A sputtering cathode needs a magnetic field in front of its target. Two magnets make it, and this piece closes their circuit at the back.

- Magnets, on one axis and both 16 mm high: a disc of 60 mm, and a ring 130 mm inside and 150 mm outside, of opposite polarity. Backed by steel, the disc sends about 0.7 T through its rear face.
- They lie on one side of the piece. Its other side lies on the floor of a round room, 156 mm across.
- The room is 25.5 mm deep, and the magnets must end 1.5 mm inside its mouth.
- Two water tubes pass at 42 mm to either side of the axis and need 22 mm openings.
- Air, below 60 °C, with some condensation possible.
- 100 pieces a year.

What matters here is flux. The disc's face of 2,830 mm² at 0.7 T sends 2.0 mWb into the steel, and all of it must spread outward past the disc's edge. At 8 mm thickness the steel there offers 2π x 30 x 8 = 1,510 mm², and 1,480 mm² just beyond, between the tube holes, so it carries about 1.3 T. Half the thickness would have to carry 2.7 T, and steel saturates near 2 T.

Eight millimetres is also what the depth leaves: 25.5 less 16 and 1.5. S235 conducts flux well enough at this level, so a special magnetic iron would gain nothing.

The outline is a plain 155.8 mm disc, which centres itself in the room with 0.1 mm all round. Two 22 mm holes let the tubes through; they lie between the disc and the ring, so each magnet keeps its full seat.

Flat plate with holes is laser work, but the rim needs more: in 8 mm plate a laser's cut can stray by a few tenths and leans a little, and the room leaves only 0.2 mm on the diameter. So the disc is cut 2 mm over size, and its rim is turned to 155.8 mm, +0/-0.1, before plating. Nickel, 25 µm thick, keeps condensation from rusting it.

The part in FreeCAD (millimetres):

```python
"""Magnet yoke."""

import FreeCAD as App
import Part
from FreeCAD import Vector

YOKE_T = 8
COOLING_RINGS = (29, 42, 55, 68)
WATER_PORTS, FITTING_HOLE = [(0, -COOLING_RINGS[1]), (0, COOLING_RINGS[1])], 22  # the holes pass the tubes and their release tool

yoke = Part.makeCylinder(155.8 / 2, YOKE_T)
for x, y in WATER_PORTS:
    yoke = yoke.cut(Part.makeCylinder(FITTING_HOLE / 2, YOKE_T, Vector(x, y, 0)))

result = yoke
Part.show(result)
```
